A drone's 20 L tank is held down by a turning tongue on each side. The tank needs a pocket for each tongue, and must stay tight.

Datum: the middle of a 42 mm hole in the tank's side, whose wall is 3 mm of HDPE. The tongue's vertical pivot stands 15.8 mm out from the wall and 5 mm forward of the hole's middle. The tongue is 20 mm wide with a round end, and reaches 24 mm from the pivot. It lies from 2 mm below the hole's middle to 1 mm above it. To open, it swings a quarter turn rearward.

In a 3 g jolt the tank lifts against the tongue with 410 N. The tank slides up past a fixed edge, so nothing may stand more than 2 mm out from its wall. Contents are pesticide and fertiliser. Quantity: 3,000 a year.

A pocket that must seal to an HDPE tank is best made of HDPE too, because the two can be welded. I mould it with a blind slot, so no liquid path opens.

The swinging tongue sweeps from 10 mm ahead of its pivot to about 19 mm behind it. A 34 mm slot, centred on the hole, clears that by 2 mm or more at each end. It is 6 mm high, which leaves 1 mm under the tongue. Its floor lies 11 mm behind the tank's wall, and the tongue goes 8.2 mm deep.

The tongue bears on about 150 mm², so 410 N gives 2.7 MPa; HDPE yields near 22. A round 42 mm spigot fills the hole and passes the load to the wall. The 50 mm flange is 1.5 mm thick, with a chamfered rim that leads it past the fixed edge. Walls round the slot are 2.5 mm, with 1° of draft.

The part in build123d (millimetres):

```python
"""Latch keeper. Its flange lies on the tank's wall at z = 0. The slot is blind, so that the tank stays tight."""

import math
from build123d import *

def slope(degrees):
    return math.tan(math.radians(degrees))


KEEPER_D = 50
KEEPER_FLANGE_T = 1.5
KEEPER_HOLE = 42
KEEPER_WALL = 2.5
KEEPER_SLOT = (34, 6, 1.5)
KEEPER_DEPTH = 11
KEEPER_R = 1
UP, DOWN = (0, 0, 1), (0, 0, -1)


def sides_of(outline):
    return [(Vector(b[:2]) - Vector(a[:2])).normalized() for a, b in zip(outline, [*outline[1:], outline[0]])]


def inset(outline, inward):
    """A counter-clockwise outline of (x, y, radius) corners with its edges moved inward (one size, or one for each edge)."""
    inward = inward if isinstance(inward, list) else [inward] * len(outline)
    ways, corners = sides_of(outline), []
    for k, (x, y, radius) in enumerate(outline):
        bend = ways[k - 1].cross(ways[k]).Z
        tip = Vector(x, y) + (ways[k] * inward[k - 1] - ways[k - 1] * inward[k]) / bend
        corners.append((tip.X, tip.Y, radius and max(radius - math.copysign(1, bend) * min(inward[k - 1], inward[k]), 0.6)))
    return corners


def plan(outline, z=0.0, inward=0.0):
    """The face of such an outline at height z."""
    ways, turns = sides_of(outline), []
    for k, (x, y, radius) in enumerate(inset(outline, inward)):
        a, b, tip = ways[k - 1], ways[k], Vector(x, y, z)
        half = math.radians(a.get_angle(b)) / 2
        reach = radius * math.tan(half)
        turns.append((tip - a * reach, tip + (b - a).normalized() * radius * (1 / math.cos(half) - 1), tip + b * reach) if radius else (tip,))
    edges = []
    for here, after in zip(turns, [*turns[1:], turns[0]]):
        edges += [Edge.make_three_point_arc(*here)] if len(here) > 1 else []
        edges.append(Edge.make_line(here[-1], after[0]))
    return Face(Wire(edges))


def drafted(outline, z0, z1, true_at, draft, inward=0.0):
    """A prism from z0 to z1 that has the outline at height true_at and widens upward by the draft (one angle, or one for each edge)."""
    each = lambda v: v if isinstance(v, list) else [v] * len(outline)
    faces = [plan(outline, z, [d - (z - true_at) * slope(a) for d, a in zip(each(inward), each(draft))]) for z in (z0, z1)]
    return Solid.make_loft([f.outer_wire() for f in faces], ruled=True)


def oblong(x0, x1, y0, y1, radius=0):
    return [(x0, y0, radius), (x1, y0, radius), (x1, y1, radius), (x0, y1, radius)]


def peg(at, along, d, length, draft=0.0):
    """A round boss, pin or hole that has the diameter d where it starts and narrows by the draft."""
    place = Plane(at, z_dir=along)
    return Solid.make_cone(d / 2, d / 2 - length * slope(draft), length, place) if draft else Solid.make_cylinder(d / 2, length, place)


length, height, corner = KEEPER_SLOT
slot = oblong(-length / 2, length / 2, -height / 2, height / 2, corner)
with BuildPart() as keeper:
    add(peg((0, 0, 0), UP, KEEPER_D, KEEPER_FLANGE_T, 2))
    chamfer(keeper.edges().sort_by(Axis.Z)[-1], KEEPER_FLANGE_T / 2)  # leads it past the fixed edge
    add(peg((0, 0, 0), DOWN, KEEPER_HOLE, KEEPER_WALL, 1))
    add(drafted(slot, -KEEPER_DEPTH - KEEPER_WALL, 0, 0, 1, -KEEPER_WALL))
    fillet(keeper.edges(Select.NEW), KEEPER_R)
    fillet(keeper.edges().group_by(Axis.Z)[0], KEEPER_WALL + KEEPER_R)
    add(drafted(slot, -KEEPER_DEPTH, KEEPER_FLANGE_T, 0, 1), mode=Mode.SUBTRACT)
    fillet(keeper.edges(Select.LAST).group_by(Axis.Z)[0], KEEPER_R)

result = keeper.part
```
